- Turns on a robot's base and carries the upper arm's drive ahead of the waist axis.
- Datum: waist axis at table level; −y forward, z up, mm.
- Waist reducer: face at z 268, Ø85 body, sixteen M4 on Ø77, driven from above. A seal runs on Ø125, z 254 to 262; the base ends at z 262.
- Arm axis: along x at y −150, z 350. Drive Ø107 seated at x −77, eight M5 on Ø96; 60 mm motor to x 49. Bearing carrier at x 88: Ø100 spigot, eight M3 on Ø113.
- Arm sides swing at x −97.5 and 98, −33° to 152° from upright. A Ø20 sleeve on the arm's centre line, at radius 75, reaches in to x −84.5 and its pin to −82.5; it must be stopped 2° beyond.
- Waist stop: Ø12 pin pointing down at y −100. Its Ø20 sleeve meets a stop block that stands on the base, between radii 85 and 109, up to z 286.
- Top cover, M3: (±55, −75), (0, −75), (±55, 0), (0, 55). Side cover, x 81: M3 at y −77 and 8, z 300, 354 and 408.
- Peak torques: waist 178, arm 217 N m. Tilt on the waist reducer: 210 N m in working moves, 300 in an emergency stop.
- 1,000 yearly.

Two drives at right angles need one stiff hollow body, so this is an A356 casting from a permanent mould with a sand core, milled at its joints. The mould parts through the arm axis at z 350. Both halves of the level drum draw from there, and the upright walls taper 1° each way.

The drum is 125 mm across and 184 long, with a 6 mm wall round the motor. The body behind it has 9 mm side walls, which the taper thins to 8; its roof is 6.5 to 8 mm thick and the neck's underside 7 mm. The floor on the waist reducer is 12 mm thick, and its sixteen screws each carry 178 / (16 × 0.0385) = 290 N across from the torque. The tilt of an emergency stop adds a pull of 4 × 300 / (16 × 0.077) = 970 N on the worst one. M4 screws of class 8.8, tightened to about 3.9 kN, hold both: friction at 0.15 gives 585 N each.

Those screws are driven from above, which is why the top has an opening 98 mm wide. A second one in the side gives access to the drum and the harness.

Two lugs beside the drum, one above and one below, meet the arm's sleeve. Four M6 threads on top take lifting eyes.

The waist seal runs on a ring of hardened steel, Ø125 outside and 11 mm high, on a skirt turned to Ø119. Bare A356 has about 80 HB, where a lip seal wants 45 HRC, some 420 HB, so the lip would wear a groove in it. The ring is hardened to 50 HRC and ground, and a 1 mm chamfer at its lower edge leads it into the lip. It slides on at H7/g6 up to the face at z 264 and is held by retaining compound. A press fit 0.1 mm tight would squeeze the Ø85 bore by up to 0.03 mm, and the reducer has only 0.02 mm of play there.

The part in CadQuery (millimetres):

```python
"""Shoulder."""

import math
import cadquery as cq

J2_HEIGHT = 350
J2_AHEAD = 150
J2_RANGE = (-33, 152)
DRAFT = 1
LEAD_IN = 0.5
FIT = 0.02
PITCH = {3: 0.5, 4: 0.7, 5: 0.8, 6: 1, 8: 1.25, 10: 1.5, 12: 1.75}
CLEARANCE = {3: 3.4, 4: 4.5, 5: 5.5, 6: 6.6, 8: 9, 10: 11}
SHOULDER_R, SHOULDER_BOTTOM, NECK_BOTTOM, SHOULDER_TOP, SHOULDER_WALL = 80, 264, 289, 420, 9
NECK_HALF, SHOULDER_EAR, SHOULDER_BROW, SKIRT_D, SKIRT_BOTTOM = 81, 18, -90, 125, 253
SEAL_RING_T = 3  # hardened steel ring, bonded on the skirt; the J1 seal runs on it at SKIRT_D
DRUM_R, DRUM_LEFT, DRUM_RIGHT, DRUM_WALL = 62.5, -96, 88, 6
CUP_CASE, CUP_CIRCLE, CUP_BOLTS, CUP_BOLT = 107, 96, 8, 5
HOLLOW_BODY, HOLLOW_LENGTH, HOLLOW_BODY_CIRCLE, HOLLOW_BOLT = 85, 40, 77, 4
HOLLOW_THREADS = 16
J1_SEAT = 220
J2_SEAT = -77
J1_CARRIER_FLANGE = 8
SHOULDER_FLOOR = 280
DRUM_SPIGOT = 100
DRUM_CIRCLE = 113
OVERRUN = 2
J1_STOP_R = 100
J2_STOP_R = 75
STOP_PIN_D = 12
STOP_PIN_IN = 25
STOP_SLEEVE_D = 20
LUG_OVER = 6


def right(x, y=0, z=0):
    return cq.Workplane(cq.Plane((x, y, z), (0, 1, 0), (1, 0, 0)))


def left(x, y=0, z=0):
    return cq.Workplane(cq.Plane((x, y, z), (0, -1, 0), (-1, 0, 0)))


def top(z, x=0, y=0):
    return cq.Workplane(cq.Plane((x, y, z), (1, 0, 0), (0, 0, 1)))


def under(z, x=0, y=0):
    return cq.Workplane(cq.Plane((x, y, z), (1, 0, 0), (0, 0, -1)))


def polar(r, angle):
    return r * math.cos(math.radians(angle)), r * math.sin(math.radians(angle))


def circle_of(count, diameter):
    """Evenly spaced points that straddle the axes."""
    return [polar(diameter / 2, (k + 0.5) * 360 / count) for k in range(count)]


def grid(us, vs):
    return [(u, v) for u in us for v in vs]


def lean(height, angle=DRAFT):
    return height * math.tan(math.radians(angle))


def oblong(plane, u0, u1, v0, v1, r):
    """A rectangle with rounded corners, drawn on a workplane."""
    return plane.moveTo((u0 + u1) / 2, (v0 + v1) / 2).rect(u1 - u0 - 2 * r, v1 - v0 - 2 * r).offset2D(r)


def drafted(sketch, height, edge=0):
    """A solid that narrows from its horizontal plane by the draft, with its far edge rounded."""
    part = sketch.extrude(height, taper=DRAFT)
    if edge:
        part = part.faces(">Z" if height > 0 else "<Z").edges().fillet(edge)
    return part


def seat(plane, d, depth, lead=LEAD_IN):
    """The tool for a round seat with its lead-in, down from its plane."""
    r = d / 2
    tool = (
        cq.Workplane("XZ")
        .polyline([(0, 0), (r + lead, 0), (r, -lead), (r, -depth), (0, -depth)])
        .close()
        .revolve(360, (0, 0, 0), (0, 1, 0))
    )
    return cq.Workplane(obj=tool.val().moved(cq.Location(plane.plane)))


def tapped(part, plane, points, size, length):
    return (
        part.copyWorkplane(plane)
        .pushPoints(points)
        .cboreHole(size - PITCH[size], size, length, length + 3 * PITCH[size])
    )


J2_HITS = [polar(J2_STOP_R, 90 + limit + side * OVERRUN) for limit, side in zip(J2_RANGE, (-1, 1))]


def shoulder_body():
    neck = (-NECK_HALF, NECK_HALF + 3.8, -J2_AHEAD, SHOULDER_EAR, 4)
    part = drafted(oblong(top(J2_HEIGHT), *neck), SHOULDER_TOP - J2_HEIGHT, edge=3)
    brow = [
        (SHOULDER_BROW + 7, SHOULDER_TOP + 1),
        (-J2_AHEAD - 3, J2_HEIGHT + DRUM_R - 0.6),
        (-J2_AHEAD - 3, SHOULDER_TOP + 1),
    ]
    part = part.cut(right(100).polyline(brow).close().extrude(-200))
    part = part.union(drafted(oblong(top(J2_HEIGHT), *neck), NECK_BOTTOM - J2_HEIGHT, edge=3))
    part = part.union(drafted(top(J2_HEIGHT).circle(SHOULDER_R), SHOULDER_TOP - J2_HEIGHT, edge=14))
    part = part.union(drafted(top(J2_HEIGHT).circle(SHOULDER_R), SHOULDER_BOTTOM - J2_HEIGHT))
    for (y, z), thick in zip(J2_HITS, (20, 36)):
        face = y - J2_AHEAD + STOP_SLEEVE_D / 2 - lean(abs(z))
        for height in (z + math.copysign(LUG_OVER, z), -math.copysign(12, z)):
            lug = oblong(top(J2_HEIGHT), DRUM_LEFT + 0.5, -68, face, face + thick, 2.5)
            part = part.union(drafted(lug, height, edge=1))
    # seat for the J1 seal's ring
    skirt = (
        top(SKIRT_BOTTOM)
        .circle(SKIRT_D / 2 - SEAL_RING_T)
        .extrude(SHOULDER_BOTTOM - SKIRT_BOTTOM)
        .faces("<Z")
        .edges()
        .chamfer(1)
    )
    part = part.union(skirt)
    side = (
        right(NECK_HALF)
        .moveTo(-J2_AHEAD - 5, NECK_BOTTOM - 1)
        .lineTo(30, NECK_BOTTOM - 1)
        .lineTo(30, SHOULDER_TOP + 1)
        .lineTo(-J2_AHEAD - 5, SHOULDER_TOP + 1)
        .close()
        .extrude(5)
    )
    part = part.cut(side)
    drum = right(DRUM_LEFT, -J2_AHEAD, J2_HEIGHT).circle(DRUM_R).extrude(DRUM_RIGHT - DRUM_LEFT)
    return part.union(drum)


TOP_SCREWS = [*grid((-55, 0, 55), [-75]), *grid((-55, 55), [0]), (0, 55)]
SIDE_SCREWS = grid((-42.5, 42.5), (-54, 0, 54))
EARS = grid((-68, 68), (-78, 8))
J1_OUTPUT = J1_SEAT + J1_CARRIER_FLANGE + HOLLOW_LENGTH
TOP_SEAT = SHOULDER_TOP - 1.5


def hatch(z, r, height):
    """The top opening and its cover: round behind J1, square in front."""
    return (
        top(z)
        .moveTo(r, 0)
        .threePointArc((0, r), (-r, 0))
        .lineTo(-r, -r - 20)
        .lineTo(r, -r - 20)
        .close()
        .extrude(height)
        .edges("|Z and <Y")
        .fillet(7)
    )


def shoulder_room():
    """The hollow over J1, the neck and the drum, with their openings"""
    inner, half, floor, ceiling = SHOULDER_R - SHOULDER_WALL, NECK_HALF - SHOULDER_WALL, SHOULDER_FLOOR - 3, SHOULDER_TOP - 8
    neck = [
        (-J2_AHEAD, NECK_BOTTOM + 7),
        (SHOULDER_EAR - 7, NECK_BOTTOM + 7),
        (SHOULDER_EAR - 7, ceiling),
        (SHOULDER_BROW, ceiling),
        (-J2_AHEAD, ceiling - 7),
    ]
    part = right(-half).polyline(neck).close().extrude(2 * half).edges("not |X").fillet(4)
    middle = (
        cq.Workplane("XZ")
        .moveTo(0, SKIRT_BOTTOM - 6)
        .lineTo(40, SKIRT_BOTTOM - 6)
        .lineTo(40, J1_OUTPUT - 2.5)
        .lineTo(27.5, J1_OUTPUT - 2.5)
        .lineTo(27.5, SHOULDER_FLOOR)
        .lineTo(46, SHOULDER_FLOOR)
        .lineTo(46, floor)
        .lineTo(inner - 4, floor)
        .tangentArcPoint((inner, floor + 4), relative=False)
        .lineTo(inner, ceiling - 8)
        .tangentArcPoint((inner - 8, ceiling), relative=False)
        .lineTo(0, ceiling)
        .close()
        .revolve(360, (0, 0, 0), (0, 1, 0))
    )
    part = part.union(middle)
    part = part.cut(left(J2_SEAT, -J2_AHEAD, J2_HEIGHT).circle(DRUM_R - DRUM_WALL / 2).extrude(-12))
    bore = DRUM_R - DRUM_WALL
    drum = (
        top(J2_HEIGHT, y=-J2_AHEAD)
        .moveTo(DRUM_LEFT - 8, 0)
        .lineTo(DRUM_LEFT - 8, 51)
        .lineTo(J2_SEAT - 2.5, 51)
        .lineTo(J2_SEAT - 2.5, 42.5)
        .lineTo(J2_SEAT + 12, 42.5)
        .lineTo(J2_SEAT + 12, bore - 4)
        .tangentArcPoint((J2_SEAT + 16, bore), relative=False)
        .lineTo(DRUM_RIGHT - 16, bore)
        .tangentArcPoint((DRUM_RIGHT - 12, bore - 4), relative=False)
        .lineTo(DRUM_RIGHT - 12, 47.5)
        .lineTo(DRUM_RIGHT + 8, 47.5)
        .lineTo(DRUM_RIGHT + 8, 0)
        .close()
        .revolve(360, (0, 0, 0), (1, 0, 0))
    )
    part = part.union(drum)
    part = part.cut(top(SHOULDER_TOP).pushPoints(EARS).circle(8).extrude(-19))
    part = part.cut(top(TOP_SEAT).pushPoints(TOP_SCREWS).circle(4.5).extrude(-10))
    part = part.cut(under(NECK_BOTTOM, y=-J1_STOP_R).circle(15).extrude(-STOP_PIN_IN - 6))
    part = part.union(hatch(ceiling - 3, 49, 16))
    window = oblong(right(NECK_HALF - SHOULDER_WALL - 3, -34.5, 354), -35.5, 35.5, -48, 48, 8).extrude(22)
    return part.union(window)


part = shoulder_body().cut(shoulder_room()).cut(hatch(TOP_SEAT, 61, 2))

# J1: pilot, cable way and output screws
part = part.cut(seat(under(SKIRT_BOTTOM), HOLLOW_BODY, J1_OUTPUT - SKIRT_BOTTOM))
part = part.cut(under(J1_OUTPUT).circle(30).extrude(-(SHOULDER_FLOOR - J1_OUTPUT + 3)))
part = (
    part.copyWorkplane(under(J1_OUTPUT))
    .pushPoints(circle_of(HOLLOW_THREADS, HOLLOW_BODY_CIRCLE))
    .hole(CLEARANCE[HOLLOW_BOLT], SHOULDER_FLOOR - J1_OUTPUT)
)

# J2: reducer with its case screws, spigot with its end screws
part = part.cut(seat(left(DRUM_LEFT, -J2_AHEAD, J2_HEIGHT), CUP_CASE, J2_SEAT - DRUM_LEFT))
part = (
    part.copyWorkplane(left(J2_SEAT, -J2_AHEAD, J2_HEIGHT))
    .pushPoints(circle_of(CUP_BOLTS, CUP_CIRCLE))
    .hole(CUP_BOLT, 12)
)
part = part.cut(seat(right(DRUM_RIGHT, -J2_AHEAD, J2_HEIGHT), DRUM_SPIGOT, 13))
part = tapped(part, right(DRUM_RIGHT, -J2_AHEAD, J2_HEIGHT), circle_of(8, DRUM_CIRCLE), 3, 7.5)

part = tapped(part, top(TOP_SEAT), TOP_SCREWS, 3, 6)
part = tapped(part, top(SHOULDER_TOP), EARS, 6, 10)  # for lifting eyes
# its sleeve meets the middle of either end of the stop block
part = (
    part.copyWorkplane(under(NECK_BOTTOM, y=-J1_STOP_R))
    .pushPoints([(0, 0)])
    .hole(STOP_PIN_D - FIT, STOP_PIN_IN)
)
part = tapped(part, right(NECK_HALF, -34.5, 354), SIDE_SCREWS, 3, 6)

result = part
```
